This splash-exposed front cover holds a chiller's gauge, keys and 24 V controller; 1,500 a year. With x to the left from the cabinet's centre as seen from the front, y forward from the front frame and z from the ground, it lies between x −206.5 and a trim at x 8, above z 396; the trim's face, at y 41, leans back 12° above z 562, and the frame has 5 mm holes, reached from behind, at x −175 and −135, z 437, and x −180 and −10, z 635. The gauge, 50 × 22 mm with a G1/4 stud, backs onto x −155, y 16, z 437; the top cover, to be held down, has a 34 × 3.8 mm slot at x −25, z 655.2; and the leaning face, measured right and up from x −100, z 562, shows 11.5 mm keys at (−4, 24), (32, 24), (52, 24), arrows at (49, 54), (49, 68) and a 48 × 19 mm display at (10, 61), with their board behind, on five M3 countersunk screws at (66, 9), (66, 79), (−55, 79), (−55, 9) and (14, 9), and a glued overlay in front, which carries the display's 53 × 22 mm lens.

A gauge well, a leaning keypad and screw bosses in one cover call for a moulding. I use flame-retardant ABS, as electronics sit behind it, with 3 mm walls and 1° of draft on the sides. Outer edges have a 4 mm radius and inner ones 1 mm, which keeps the wall even round the corners. The front bulges 6.5 mm at mid-width.

The mould opens straight forward, but the keypad leans 12°. Openings cut square to it would lock in the tool, so they flare by 14° and keep 2° of draft. Five countersunk holes take the board's screws.

The gauge sits in a well 54 mm across at its floor, with a hole for the stud. Four cored bosses take tapping screws from behind. Their walls are about 2 mm, thinner than the cover's, to limit sink marks.

A tongue 30 mm wide and 2.4 mm thick projects 5 mm rearward into the top cover's slot and holds that edge down without a screw.

The part in CadQuery (millimetres):

```python
"""Bezel. Here y runs forward from the cabinet's rear, with the front frame's face at y 563."""

from math import cos, radians, sin
import cadquery as cq

RIGHT, LEFT, FORE, AFT = (1, 0, 0), (-1, 0, 0), (0, 1, 0), (0, -1, 0)
DEPTH = 563
FRONT = 604
FASCIA_LO, FASCIA_HI, KNEE, SLOPE = 398, 657, 562, 12  # trim and bezel lean back above the knee
BEZEL_X, BEZEL_HALF, BEZEL_BULGE, WALL, DRAFT = -100, 106.5, 6.5, 3, 1
TONGUE_X, TONGUE_W, TONGUE_Z = -25, 30, FASCIA_HI - 1.8  # holds the top cover's front edge down
DISPLAY_AT, DISPLAY, KEY_D = (10, 61), (48, 19), 11.5  # on the keypad's plane
ROUND_KEYS, ARROW_KEYS = [(-4, 24), (32, 24), (52, 24)], [((49, 68), 90), ((49, 54), -90)]
BOARD_HOLES = [(66, 9), (66, 79), (-55, 79), (-55, 9), (14, 9)]
GAUGE_X, GAUGE_Z, GAUGE_D, GAUGE_FLOOR = -155, 437, 50, DEPTH + 16


def cone(radius, end_radius, height, point=(0, 0, 0)):
    """A cone that runs forward from point."""
    return cq.Solid.makeCone(radius, end_radius, height, cq.Vector(*point), cq.Vector(*FORE))


def turned(*profile):
    """A round piece from its outline of (diameter, z)."""
    return (
        cq.Workplane("XZ")
        .polyline([(d / 2, z) for d, z in profile])
        .close()
        .revolve(360, (0, 0, 0), (0, 1, 0))
    )


KEYPAD = cq.Plane((BEZEL_X, FRONT, KNEE), LEFT, (0, cos(radians(SLOPE)), sin(radians(SLOPE))))
BEZEL_SCREWS = [(GAUGE_X - 20, GAUGE_Z), (GAUGE_X + 20, GAUGE_Z), (-10, 635), (-180, 635)]


def bezel_form(inset):
    """The bezel as a solid lump; an inset of one wall gives its hollow."""
    radius = (BEZEL_HALF ** 2 + BEZEL_BULGE ** 2) / (2 * BEZEL_BULGE)
    bulge = (
        cq.Workplane("XY", origin=(BEZEL_X, FRONT + BEZEL_BULGE - radius, FASCIA_LO - 10))
        .circle(radius - inset)
        .extrude(300)
    )
    above_keypad = cq.Workplane(KEYPAD).workplane(offset=-inset).rect(400, 600).extrude(100)
    form = (
        cq.Workplane(cq.Plane((BEZEL_X, DEPTH, (FASCIA_LO + FASCIA_HI) / 2), LEFT, FORE))
        .rect(2 * (BEZEL_HALF - inset), FASCIA_HI - FASCIA_LO - 2 * inset)
        .extrude(60, taper=DRAFT)
        .intersect(bulge)
        .cut(above_keypad)
    )
    walls = form.faces().filter(lambda face: abs(face.normalAt().y) < 0.1)
    form = walls.edges().filter(lambda edge: edge.Center().y > DEPTH + 1).fillet(4 - inset)
    # the gauge's well
    return form.cut(
        cone(GAUGE_D / 2 + 2 + inset, GAUGE_D / 2 + 3 + inset, 40, (GAUGE_X, GAUGE_FLOOR - inset, GAUGE_Z))
    )


def key_outlines(grow):
    keys = cq.Sketch()
    radius = 7.5 + 2 * grow
    for (u, v), turn in ARROW_KEYS:
        corners = [
            (u + radius * cos(radians(turn + a)), v + radius * sin(radians(turn + a))) for a in (0, 120, 240)
        ]
        keys = keys.polygon(corners + corners[:1])
    return keys.vertices().fillet(1 + grow).reset().push(ROUND_KEYS).circle(KEY_D / 2 + grow).reset()


hollow = bezel_form(WALL)
bezel = bezel_form(0).cut(hollow)

boss = cq.Workplane(obj=cone(3.7, 4, 30)).cut(cone(1.75, 1.48, 30))
for x, z in BEZEL_SCREWS:
    bezel = bezel.union(hollow.intersect(boss.translate((x, DEPTH, z))))

tongue = (
    cq.Workplane(cq.Plane((TONGUE_X, DEPTH, TONGUE_Z), RIGHT, AFT))
    .rect(TONGUE_W, 2.4)
    .extrude(5, taper=2)
)
bezel = bezel.union(tongue)

# openings flare so that they draw square to the back
display = (
    cq.Sketch()
    .rect(DISPLAY[0] + 5, DISPLAY[1] + 3)
    .vertices()
    .fillet(1)
    .reset()
    .moved(cq.Location(cq.Vector(*DISPLAY_AT, 0)))
)
for outline in (key_outlines(0.4), display):
    bezel = bezel.cut(
        cq.Workplane(KEYPAD)
        .workplane(offset=-WALL)
        .placeSketch(outline)
        .extrude(WALL + 1, taper=-SLOPE - 2)
    )

board_hole = turned((0, 1), (6.8, 1), (6.8, 0.04), (4, -1.36), (3.2, -WALL), (0, -WALL)).val()
for u, v in BOARD_HOLES:
    place = cq.Location(KEYPAD) * cq.Location(cq.Vector(u, v, 0))
    bezel = bezel.cut(cq.Workplane(obj=board_hole.moved(place)))

bezel = bezel.cut(cone(6.8, 6.9, WALL, (GAUGE_X, GAUGE_FLOOR - WALL, GAUGE_Z)))

result = bezel
```
